We need an upper eyelid for an outdoor animatronic dinosaur, 60 a year, one design for left and right eyes. Datum: the centre of a fixed 44 mm eyeball. The lid pivots on a fore-and-aft axis through it.

Distances aft along that axis:
- 29 to 36 mm: plain bush, 10 mm bore, 18 mm flange facing the eye
- 36.4 to 46.4 mm: loose distance tube, 10 mm bore
- 46.4 to 50.4 mm: drive lever with a 6.9 mm square hole

Angles are upward from straight outward. Open, the lid is centred at 75° and leaves everything below 20° free. It turns down 60° in 0.2 s and then covers from −30° to 60°. The square hole's flats lie along and across the open lid's centre line. The eyeball's support leaves at 200°. The opening in the hide is 53 mm wide at the eyeball's centre and narrows outward by 3 mm in 10. Torque is 1 N m, peak 1.6 N m.

The lid is a thin ball-shaped shell that hangs from one pivot, with shaft and drive square in the same piece. It is printed in aluminium AlSi10Mg. PA12 is tough and runs well in a plain bush, but is too weak where the shell leaves the boss, as the last sum shows.

The shell's inner radius is 22.7 mm, 0.7 mm clear of the eyeball. Its 2.6 mm wall brings the outside to 25.3 mm, which leaves about 0.9 mm to the opening in the hide. It spans 100°: shut, it covers −35° to 65°; open, it starts at 25°.

An 18 mm boss joins shell to shaft and ends at 28.8 mm, 0.2 mm short of the bush's flange. That is 2.3 mm past the edge of the opening, 26.5 mm from the centre, so the boss would turn in the hide. I have asked the hide's designer to cut it away from behind round the pivot, to a radius of 11 mm and as far as 30 mm aft. The shaft is printed oversize and turned to 9.9 mm for the 10 mm bore. A 9.7 mm shaft is too loose: over the bush's 7 mm, its 0.3 mm of slack lets the shell's centre, 32.5 mm from the bush's middle, swing 32.5 × 0.3/7 = 1.4 mm, so it rubs on the eyeball and the hide. At 9.9 mm the swing is 32.5 × 0.1/7 = 0.5 mm, less than either gap. The 6.8 mm square measures 9.6 mm over its corners, so bush and tube slide on over it before the lever is glued on. At 1.6 N m it sees 1600/(0.208 × 6.8³) = 24 MPa in shear.

The highest stress is in the shell, at the edge of the boss. A finger that stops the lid at the middle of its edge pushes back with 1600/24 = 67 N, of which 67 × sin 50° = 51 N bends the shell outward, 22 mm from the boss. The shell is 15.7 mm wide there, so it sees 6 × 51 × 22/(15.7 × 2.6²) = 63 MPa. Stopped 15 mm nearer its free front end, where the edge is only 18.7 mm from the axis, the lid meets 86 N, of which 66 N bends the shell, 37 mm from the boss: 6 × 66 × 37/(15.7 × 2.6²) = 138 MPa. Printed PA12 breaks at about 48 MPa, so a lid of it can snap off its boss. AlSi10Mg yields only above 200 MPa.

The shell is symmetrical about its centre line, so one shape serves both eyes.

The part in build123d (millimetres):

```python
"""Eyelid, printed in AlSi10Mg. The origin is the eyeball's centre; Z points aft along the pivot, and X along the lid's centre line."""

from build123d import *

ABOVE = (Align.CENTER, Align.CENTER, Align.MIN)
EYE_D = 44
EYE_PLATE_Z = 30
EYE_PLATE = 4
LID_LEVER_Z = 46.4
LID_STEM = 10
LID_SQUARE = 6.8
LID_R, LID_WALL, LID_ARC, LID_BOSS = EYE_D / 2 + 3.3, 2.6, 100, 18

with BuildPart() as lid:
    with BuildSketch(Plane.XZ.rotated((0, 0, -LID_ARC / 2))):
        Circle(LID_R)
        split(bisect_by=Plane.YZ.offset(3))
    revolve(axis=Axis.Z, revolution_arc=LID_ARC)
    Cylinder(LID_BOSS / 2, EYE_PLATE_Z - 1.2, align=ABOVE)
    Cylinder((LID_STEM - 0.1) / 2, LID_LEVER_Z, align=ABOVE)  # printed oversize and turned to this
    Sphere(LID_R - LID_WALL, mode=Mode.SUBTRACT)
    with Locations((0, 0, LID_LEVER_Z)):
        Box(LID_SQUARE, LID_SQUARE, EYE_PLATE, align=ABOVE)

result = lid.part
```
